- 500 a year, two for each drone.
- Holds a rotor motor in a notch at the end of a tubular arm, and cools the motor's speed controller.
- Datum: the tube's axis below the rotor's centre; x runs outward.
- Tube: Ø32, bore 30.6 mm, ending at x 24. Its top is cut away 8.5 mm above the axis, from x −24 outward.
- Two bulkheads in the tube, at x −18 and 20.5, have flat tops 6 mm above the axis. Each has two M2.5 threads, at y ±9.
- Motor: Ø46.5 mm, wider than the tube, with a flat base, four M3 threads on a 25 mm circle at 45°, a shaft end that stands out 1.5 mm below, and three leads.
- Controller: 30 × 14 × 5 mm, centred at x −49 inside the tube.
- Thrust 15 N upward, torque 0.35 N·m.
- Damp air.

The motor is wider than the tube, so its base must lie level with the notch's edge or above it. A flat plate 2.5 mm thick on the bulkheads gets it there exactly.

Strength doesn't set that thickness. Thrust between the bulkheads bends the plate with 0.14 N·m, or about 11 MPa beside the shaft's hole. The screws do matter: their heads lie under the motor, so they are countersunk 1.5 mm deep, and 1 mm of metal is left below them.

At the motor the plate is 24.4 mm wide, which clears the bore's 25.4 mm chord at that height. Inboard it narrows to a shelf 16 mm wide that runs back to x −64. The controller sticks to its underside and passes its heat into the metal.

A Ø8 hole clears the shaft's end, and an 8 × 3.5 mm slot takes the leads. The laser cuts the outline and holes in 6061; only the countersunk holes need a drill. Anodising protects it.

CAD program (FreeCAD, mm):

```python
"""Motor mount. Its underside lies on z = 0, which is 6 mm above the tube's axis."""

import math
import FreeCAD as App
import Part
from FreeCAD import Vector

CLEAR = {2: 2.2, 2.2: 2.4, 2.5: 2.7, 3: 3.2}  # ISO 273, fine
CSK_D = 5.7  # ISO 10642 M2.5
TUBE_END = 24
SEAT_T = 2.5
SEAT_W = 24.4
NOTCH_R = 24
SHELF_X = -64
SHELF_W = 16
POST_SCREW_YS = (-9, 9)
LEG_SCREW_XS = (-18, 20.5)
POST_SCREWS = [(x, y) for x in LEG_SCREW_XS for y in POST_SCREW_YS]
SHAFT_HOLE_D, LEAD_SLOT, LEAD_SLOT_Y = 8, (8, 3.5), 8
MOTOR_PCD = 25
MOTOR_HOLES = [(MOTOR_PCD / 2 * math.cos(math.radians(a)), MOTOR_PCD / 2 * math.sin(math.radians(a))) for a in (45, 135, 225, 315)]


def slot(length, width, y):
    """A slot along x through the seat, centred on (0, y)."""
    r = width / 2
    x = length / 2 - r
    edges = [
        Part.LineSegment(Vector(-x, y - r, 0), Vector(x, y - r, 0)).toShape(),
        Part.Arc(Vector(x, y - r, 0), Vector(x + r, y, 0), Vector(x, y + r, 0)).toShape(),
        Part.LineSegment(Vector(x, y + r, 0), Vector(-x, y + r, 0)).toShape(),
        Part.Arc(Vector(-x, y + r, 0), Vector(-x - r, y, 0), Vector(-x, y - r, 0)).toShape(),
    ]
    return Part.Face(Part.Wire(edges)).extrude(Vector(0, 0, SEAT_T))


def motor_seat_holes():
    """What a motor needs in its seat: four M3 on 25, room for the shaft's clip, a slot for its leads."""
    holes = [Part.makeCylinder(SHAFT_HOLE_D / 2, SEAT_T)]
    holes += [Part.makeCylinder(CLEAR[3] / 2, SEAT_T, Vector(x, y, 0)) for x, y in MOTOR_HOLES]
    holes.append(slot(*LEAD_SLOT, LEAD_SLOT_Y))
    return holes


def upright_edges(solid, xs):
    """The plate's upright edges at any of the given x."""
    return [
        e for e in solid.Edges
        if abs(e.CenterOfMass.z - SEAT_T / 2) < 1e-4 and any(abs(e.CenterOfMass.x - x) < 1e-4 for x in xs)
    ]


def mount_plate():
    neck, end = -NOTCH_R - 2, TUBE_END - 0.2
    half = [(SHELF_X, SHELF_W / 2), (neck - 6, SHELF_W / 2), (neck + 4, SEAT_W / 2), (end, SEAT_W / 2)]
    points = [Vector(x, -y, 0) for x, y in half] + [Vector(x, y, 0) for x, y in half[::-1]]
    plate = Part.Face(Part.makePolygon(points + points[:1])).extrude(Vector(0, 0, SEAT_T))
    plate = plate.makeFillet(2, upright_edges(plate, (SHELF_X, end)))
    plate = plate.makeFillet(8, upright_edges(plate, (neck - 6, neck + 4)))
    for hole in motor_seat_holes():
        plate = plate.cut(hole)
    return plate


mount = mount_plate()
csk_depth = (CSK_D - CLEAR[2.5]) / 2  # 90 degree head
for x, y in POST_SCREWS:
    mount = mount.cut(Part.makeCylinder(CLEAR[2.5] / 2, SEAT_T, Vector(x, y, 0)))
    mount = mount.cut(Part.makeCone(CLEAR[2.5] / 2, CSK_D / 2, csk_depth, Vector(x, y, SEAT_T - csk_depth)))

result = mount
Part.show(result)
```
